This duct leads a robot vacuum's filtered air to its blower, and carries the blower. Datum: robot centre on the floor; x left, y rearward, z up.

- Air comes through a notch in the bin well's rear wall: x 34 to 82, z 33 to 59, wall face at y 88, leaning forward by 0.7 degrees. It is open to fingers when the bin is out. Seal: 4 mm foam.
- Chassis floor: z 22.6, seal 2 mm foam. Drilled studs, 6 mm thick and up to z 29: (66, 125), (-8, 94.7).
- Blower, 150 g: 28 mm inlet facing down at (0, 123), z 40, on a 3 mm foam ring. Its lugs rest at z 44, at (36, 118) and (-28, 146).
- Keep within radius 156, at x above -37, below z 66, as the deck's ribs hang down to 66.7, and 6 mm from a tower at (55, 138).

Suction reaches 4,000 Pa. 60,000 a year.

The chassis floor can close the duct's underside, so I mould an open hood in ABS, with walls of 2 mm, that needs no second half. Its foot stands 1.4 mm above the floor and squeezes the foam from 2 mm.

A flat box with its top at z 38 runs under the blower. Behind the notch a chimney rises to 63.5. Its front pad leans as the well's wall does, so the foam is squeezed evenly. Five louvres, 42 x 3 mm, let air in and keep fingers out. They pass about 620 mm², close to the 707 mm² of the 30 mm hole under the blower, so neither chokes the other much.

Suction pulls the roof down with 4,650 mm² x 0.004 N/mm² = 19 N, which the side walls pass to the lugs and the foam. Two lugs fit over the studs for screws, and two posts bring the blower's lugs to z 44. One slide forms pad and louvres.

The model, in CadQuery:

```python
"""Inlet duct. Leads the air from the filter to under the fan. Its louvres stand behind the notch in the well."""

import math
import cadquery as cq

WALL, DRAFT, LEAST_DRAFT = 2, 0.7, 0.55
BOSS = 6
PILOT = 2.1
CLEAR = 2.9
COVE = 1
FLOOR = 22.6
STUD = 29
WELL_TOP = 59
GRILLE_X, GRILLE_Z = (34, 82), 33
FAN = (0, 123)
FAN_Z = 40
FAN_INLET = 28
FAN_EARS = [(36, -5), (-28, 23)]
INLET_PLAN, INLET_TOP, INLET_HATS = [(29.4, 91), (86.6, 91), (86.6, 106), (20, 151), (-33, 151), (-33, 104)], 38, [(66, 125), (-8, 94.7)]
INLET_FOOT, CHIMNEY_TOP, GRILLE_SEAL = FLOOR + 1.4, 63.5, 4


def level(z):
    return cq.Workplane("XY", origin=(0, 0, z))


def hats(body, foot=FLOOR):
    """Screw lugs that fit over the chassis's studs."""
    lugs = level(foot).pushPoints(INLET_HATS).circle(9.6 / 2).extrude(STUD + WALL - foot, taper=DRAFT)
    pockets = level(foot).pushPoints(INLET_HATS).circle((BOSS + 0.4) / 2).extrude(STUD - foot, taper=DRAFT)
    holes = level(STUD).pushPoints(INLET_HATS).circle(CLEAR / 2).extrude(WALL)
    return body.union(lugs).cut(pockets).cut(holes)


def pilot(d, z0, z1):
    """The tapering hole for a thread-forming screw, with a lead-in at its mouth z0."""
    tip = d / 2 - abs(z1 - z0) * math.tan(math.radians(LEAST_DRAFT))
    return (
        cq.Workplane("XZ")
        .polyline([(0, z0), (d / 2 + 0.25, z0), (d / 2, z0 + math.copysign(0.25, z1 - z0)), (tip, z1), (0, z1)])
        .close()
        .revolve(360, (0, 0, 0), (0, 1, 0))
    )


(x0, y0), (x1, _), (_, y1) = INLET_PLAN[:3]
middle = ((x0 + x1) / 2, (y0 + y1) / 2)
grille_middle = sum(GRILLE_X) / 2
grille_width = GRILLE_X[1] - GRILLE_X[0]
GRILLE_FACE = cq.Plane(cq.Location((0, y0 + 0.3, 0), (1, 0, 0), 90 + DRAFT))  # leans as the well's wall does

# outside
duct = level(INLET_FOOT).polyline(INLET_PLAN).close().extrude(INLET_TOP - INLET_FOOT, taper=DRAFT)
chimney = level(INLET_FOOT).center(*middle).rect(x1 - x0, y1 - y0).extrude(CHIMNEY_TOP - INLET_FOOT, taper=DRAFT)
grille_pad = (
    cq.Workplane(GRILLE_FACE)
    .center(grille_middle, (GRILLE_Z + WELL_TOP) / 2)
    .rect(grille_width + 2 * GRILLE_SEAL, WELL_TOP - GRILLE_Z + 2 * GRILLE_SEAL)
    .extrude(-1.5)
)
duct = hats(duct.union(chimney).union(grille_pad), INLET_FOOT)

# inside
chamber = (
    level(INLET_FOOT)
    .polyline(INLET_PLAN)
    .close()
    .offset2D(-WALL, "intersection")
    .extrude(INLET_TOP - WALL - INLET_FOOT, taper=DRAFT)
    .faces(">Z")
    .edges()
    .fillet(COVE)
)
shaft = (
    level(INLET_FOOT)
    .center(*middle)
    .placeSketch(cq.Sketch().rect(x1 - x0 - 2 * WALL, y1 - y0 - 2 * WALL).vertices().fillet(2))
    .extrude(CHIMNEY_TOP - WALL - INLET_FOOT, taper=DRAFT)
    .faces(">Z")
    .edges()
    .fillet(COVE)
)
duct = duct.cut(chamber).cut(shaft)

# louvres
louvres = (
    cq.Workplane("XZ", origin=(grille_middle, y0 + 4, (GRILLE_Z + WELL_TOP) / 2 - 1))
    .rarray(1, 4.4, 1, 5)
    .slot2D(grille_width - 6, 3)
    .extrude(9)
)
duct = duct.cut(louvres)

# fan
ears = [(FAN[0] + x, FAN[1] + y) for x, y in FAN_EARS]
duct = duct.cut(level(INLET_TOP - WALL).center(*FAN).circle((FAN_INLET + 2) / 2).extrude(WALL))
duct = duct.union(level(INLET_TOP).pushPoints(ears).circle(BOSS / 2).extrude(FAN_Z + 4 - INLET_TOP, taper=DRAFT))
for x, y in ears:
    duct = duct.cut(pilot(PILOT, FAN_Z + 4, INLET_TOP - 0.8).translate((x, y, 0)))

result = duct
```
